At each end of a robot track, an inductive switch on the carriage must notice a fixed target before the carriage runs into its buffers. This part is that target; 120 are needed a year.

- It stands on a steel seat, the datum for height, on the strip left as rolled between the milled ledges for rail and rack. The switch, 18 mm in diameter, looks down from 19 mm above it and senses steel within 8 mm.
- Along the track, the datum is the switch's centre when the buffers are just touched. The switch must trip at least 200 mm before that point, and stay tripped for 130 mm after it while the buffers give way.
- From the middle of the switch's path, 28 mm are free toward the rack and 39 mm toward the rail.
- Nothing may stand up into the switch's path.
- Oil, chips and coolant; no load.

The switch sees plain steel best, so a sawn piece of S355 flat bar does the job, with paint against coolant.

Its height follows from the sensing range. At 15 mm the gap is 4 mm, half of the 8 mm range, which leaves as much for tolerance as for clearance. The length must cover 200 + 130 = 330 mm. I make it 350, so there are 10 mm to spare at each end. A width of 30 mm covers the 18 mm switch with 6 mm on either side, and stays clear of rack and rail.

Two M8 countersunk screws hold it, 250 mm apart. Their heads sink into 18 mm cones and lie flush, since a raised head would use up the 4 mm gap.

The model, in CadQuery:

```python
"""Limit cam, with its underside on the seat at z = 0.

y runs along the track. y = 0 is the cam's middle, 35 mm before the switch's centre when the buffers are just touched,
so the cam reaches from 210 mm before that point to 140 mm after it.
"""

import cadquery as cq

LIMIT_CAM = (30, 350, 15)

LIMIT_CAM_SCREWS = [(0, y) for y in (-125, 125)]

cam = (
    cq.Workplane("XY")
    .box(*LIMIT_CAM, centered=(True, True, False))
    .faces(">Z")
    .workplane()
    .pushPoints(LIMIT_CAM_SCREWS)
    .cskHole(9, 18, 90)
)

result = cam
```
